We need the mounting piece for the hinge-side end of a panic bar, 3,000 a year. It lies between the door leaf and the bar's rail, and joins rail, crank bracket and end cap, so that the device can be handled as one unit before it goes on the door.

Take the line of the two M5 leaf screws as zero, 12 mm either side of the centre line; plus is toward the latch.

- Rail: 47 mm wide, begins at −8, and must lie 3 mm off the leaf.
- Crank bracket: two M3 screws on the centre line at 80 and 108, driven from the leaf side. The leaf is flat there.
- End cap: 51.5 mm wide inside at the leaf, sides leaning in 2 degrees. M3 screws enter from both sides at −14, 12 mm off the leaf. Its end wall leaves room to −22.

Somebody hanging on the bar brings up to 1,000 N down the leaf.

The rail's 3 mm stand-off sets the sheet: one 3 mm piece of S235 fills it and gives the M3 cap screws a full diameter of thread. The 1,000 N passes from rail to leaf through the M5 screws, with the bracket clamped flat between them.

A tongue 38 mm wide, narrower than the rail, runs from −21 to 119. That reaches 11 mm past the last crank bracket screw. Those holes are countersunk on the leaf side, so the heads lie below the surface.

Two tabs, 10 mm wide and 18 mm high, fold up for the cap. They lean in 2 degrees like its walls and stand 50.9 mm apart outside, with 0.3 mm of play at each side. They end at −9, 1 mm short of the rail, whose side walls they would otherwise hit.

The bracket is laser cut, bent, drilled, tapped and zinc plated.

The model, in CadQuery:

```python
"""End bracket. The line of the leaf screws, the brief's zero, is x = -428 here; the leaf's face is z = 0."""

from math import cos, radians, sin, tan
import cadquery as cq

M3 = 3.4
M5 = 5.5
PLAY = 0.3  # between the end cap's walls and the tabs, at each side
CHASSIS_T, TAB_W, TAB_H, TONGUE_W = 3, 10, 18, 38
END_SCREWS = [(-428, -12), (-428, 12)]
CRANK_X = -345
BRACKET_SCREWS = (-3, 25)
LEFT_SCREWS = [(CRANK_X + dx, 0) for dx in BRACKET_SCREWS]
WALL = 2.5
DRAFT = 2
COVER_SCREW_Z = 12
CAP_W = 56.5
CAP_SCREW_X = -442
CAP_SINK = 6.72
LEAN, TAB_IN = tan(radians(DRAFT)), WALL + PLAY


def cover_tabs(left, right):
    """Section with two tabs that lean like the cover's walls, and stand PLAY off them."""
    t, c, s = CHASSIS_T, cos(radians(DRAFT)), sin(radians(DRAFT))
    top, corner = LEAN * TAB_H, LEAN * t + t / c
    return [
        (left + top, TAB_H),
        (left, 0),
        (right, 0),
        (right - top, TAB_H),
        (right - top - t * c, TAB_H - t * s),
        (right - corner, t),
        (left + corner, t),
        (left + top + t * c, TAB_H - t * s),
    ]


tabs = (
    cq.Workplane("YZ", origin=(CAP_SCREW_X, 0, 0))
    .polyline(cover_tabs(TAB_IN - CAP_W / 2, CAP_W / 2 - TAB_IN))
    .close()
    .extrude(TAB_W / 2, both=True)
)
# inside radius is the sheet's thickness
tabs = tabs.edges("|X").edges(">>Z[1]").fillet(CHASSIS_T)
tabs = tabs.edges("|X").edges("<Z").fillet(2 * CHASSIS_T)

tongue = (
    cq.Workplane("XY", origin=(CAP_SCREW_X - TAB_W / 2 - 2, 0, 0))
    .box(140, TONGUE_W, CHASSIS_T, centered=(False, True, False))
    .edges("|Z")
    .fillet(2)
)

bracket = tabs.union(tongue)
bracket = (
    bracket.copyWorkplane(cq.Workplane("XY", origin=(0, 0, CHASSIS_T)))
    .pushPoints(END_SCREWS)
    .hole(M5)
)

for side in (1, -1):
    cap_screw = cq.Plane(
        origin=(CAP_SCREW_X, side * (CAP_W / 2 - LEAN * COVER_SCREW_Z), COVER_SCREW_Z),
        xDir=(1, 0, 0),
        normal=(0, side * cos(radians(DRAFT)), sin(radians(DRAFT))),
    )
    bracket = bracket.cut(cq.Workplane(cap_screw).circle(1.5).extrude(-2 * (WALL + CHASSIS_T)))

# countersunk from below
underside = cq.Plane(origin=(0, 0, 0), xDir=(1, 0, 0), normal=(0, 0, -1))
bracket = (
    bracket.copyWorkplane(cq.Workplane(underside))
    .pushPoints(LEFT_SCREWS)
    .cskHole(M3, CAP_SINK, 90)
)

result = bracket
```
